A delivery cabinet stands on a robot's lifting deck by way of this part, 200 a year, which sits between two steel frame rails whose inner faces are 430 mm apart. The deck offers two 24 mm pins 90 mm either side of the centre, each with a 2.5 mm straight land under a 45 degree cone; two 50 mm holding magnets at ±150 mm on the same line; seating sensors at (60, -195) and (-60, 195); and a 64 x 24 mm contact block in the middle, whose counterpart is held here by M4 screws at ±40 mm. Cabinet and goods weigh 238 kg, brake at up to 1.9 m/s², and may be set on either way round.

The magnets need iron, so the plate is mild steel, which also welds to the rails. At 8 mm it gives their flux a good path and makes a stiff tie across the frame. It measures 480 x 430 and covers magnets and sensors whichever way the cabinet stands.

One pin enters a round hole of 24.4 mm, the other a slot 30 long and equally wide. The hole fixes the position and the slot only the direction, so a small error in pin spacing can't jam them. Braking puts up to 238 x 1.9 = 452 N on the pins; even on a single 24 x 2.5 mm land that is 7.5 MPa.

The middle opening has 0.3 mm of room round the contacts. All openings are laser cut in one go, which holds their positions, and only two M4 threads remain to be tapped.

The model, in CadQuery:

```python
"""Docking plate. Welded between the rails, it lies on the deck: a round hole and a slot take the dock pins."""

import cadquery as cq

DOCK_PIN_X = 90
DOCK_PIN_D = 24
CONTACT_SIZE = (64, 24)
CONTACT_BOLTS = 80
TUBE_W = 40
DOCK_T, DOCK_L = 8, 480                  # the plate spans the deck, ties the rails, and is thick enough for the magnets' flux
POST_Y = 235
SIDES = (-1, 1)

DOCK_PINS = [(end * DOCK_PIN_X, 0) for end in SIDES]
CONTACT_SCREWS = [(end * CONTACT_BOLTS / 2, 0) for end in SIDES]


def contact_opening():
    return (
        cq.Workplane("XY")
        .rect(CONTACT_SIZE[0] + 0.6, CONTACT_SIZE[1] + 0.6)
        .extrude(DOCK_T)
        .edges("|Z")
        .fillet(3)
    )


CROSS_RAIL_L = 2 * POST_Y - TUBE_W

plate = (
    cq.Workplane("XY")
    .rect(DOCK_L, CROSS_RAIL_L)
    .extrude(DOCK_T)
    .edges("|Z")
    .fillet(3)
)
pin_hole = cq.Workplane("XY").pushPoints(DOCK_PINS[:1]).circle((DOCK_PIN_D + 0.4) / 2).extrude(DOCK_T)
screw_holes = cq.Workplane("XY").pushPoints(CONTACT_SCREWS).circle(4 / 2).extrude(DOCK_T)
pin_slot = cq.Workplane("XY").pushPoints(DOCK_PINS[1:]).slot2D(DOCK_PIN_D + 6, DOCK_PIN_D + 0.4).extrude(DOCK_T)

result = plate.cut(pin_hole).cut(screw_holes).cut(pin_slot).cut(contact_opening())
```
